This plate carries a drone's pusher motor inside an oval housing, in the stream of cooling air.

Datum: motor axis; y across, z up.
- Housing: oval, 66 mm wide and 52 mm high at the seat. Four M3 threads at y ±21.5, z ±12.5.
- Motor base: four M3 threads, 6 mm deep, on a 25 mm circle at 45°. A shaft collar 8 mm across sticks out of its middle.
- All screws are M3 x 8. The housing's threads are 6 mm deep.
- Three 4.5 mm leads pass at z 17, at y -5, 0 and 5.
- As much air as possible must pass.
- Thrust 25 N, torque 0.6 N m, and a hot motor.
- 300 a year.

Air and leads have to get past, so the plate is a cross, not a disc: a 28 mm square hub with four 10 mm arms out to the housing's screws. The leads clear the hub's upper edge by 0.75 mm, which is close, so they need tying back from the edge.

Aluminium stands the motor's heat and carries some of it into arms that lie in the air stream. The outline is flat, so laser cutting needs no tool. Tumbling takes off the edges beside the leads, and anodising protects the surface.

Thrust puts 6.3 N on each arm, about 9 mm from the hub: 55 / 15 mm³ = 4 MPa. At 3 mm thick, an M3 x 8 screw leaves 5 mm in either 6 mm thread and does not bottom.

The outer holes are 3.8 mm, to take up the housing's tolerance; the motor's are 3.4 mm. A 10 mm centre hole clears the shaft collar.

CAD program (FreeCAD, mm):

```python
"""Firewall. A cross: the cooling air and the phase leads pass between its arms. Lies flat, the motor axis at the origin: x is the brief's y, y its z."""

import math
import FreeCAD as App
import Part
from FreeCAD import Vector

FIREWALL_T, FIREWALL_HUB, FIREWALL_ARM, FIREWALL_SCREWS, MOTOR_PCD = 3, 28, 10, (43, 25), 25
M3_CLEAR = 3.4
M3_LOOSE = 3.8
SIDES = (1, -1)

lean = math.degrees(math.atan2(*FIREWALL_SCREWS[::-1]))

hub = Part.makeBox(FIREWALL_HUB, FIREWALL_HUB, FIREWALL_T, Vector(-FIREWALL_HUB / 2, -FIREWALL_HUB / 2, 0))
hub = hub.makeFillet(2, [e for e in hub.Edges if abs(e.CenterOfMass.z - FIREWALL_T / 2) < 1e-6])

x, r = math.hypot(*FIREWALL_SCREWS) / 2, FIREWALL_ARM / 2
slot = Part.Wire([
    Part.LineSegment(Vector(-x, -r, 0), Vector(x, -r, 0)).toShape(),
    Part.Arc(Vector(x, -r, 0), Vector(x + r, 0, 0), Vector(x, r, 0)).toShape(),
    Part.LineSegment(Vector(x, r, 0), Vector(-x, r, 0)).toShape(),
    Part.Arc(Vector(-x, r, 0), Vector(-x - r, 0, 0), Vector(-x, -r, 0)).toShape(),
])
arm = Part.Face(slot).extrude(Vector(0, 0, FIREWALL_T))
arms = [arm.rotated(Vector(0, 0, 0), Vector(0, 0, 1), s * lean) for s in SIDES]
part = hub.multiFuse(arms).removeSplitter()

holes = [Part.makeCylinder(5, FIREWALL_T + 2, Vector(0, 0, -1))]
for sx in SIDES:
    for sy in SIDES:
        pos = Vector(sx * FIREWALL_SCREWS[0] / 2, sy * FIREWALL_SCREWS[1] / 2, -1)
        holes.append(Part.makeCylinder(M3_LOOSE / 2, FIREWALL_T + 2, pos))
for i in range(4):  # the base of a 42 mm outrunner
    a = math.radians(45 + 90 * i)
    pos = Vector(MOTOR_PCD / 2 * math.cos(a), MOTOR_PCD / 2 * math.sin(a), -1)
    holes.append(Part.makeCylinder(M3_CLEAR / 2, FIREWALL_T + 2, pos))

result = part.cut(holes)
Part.show(result)
```
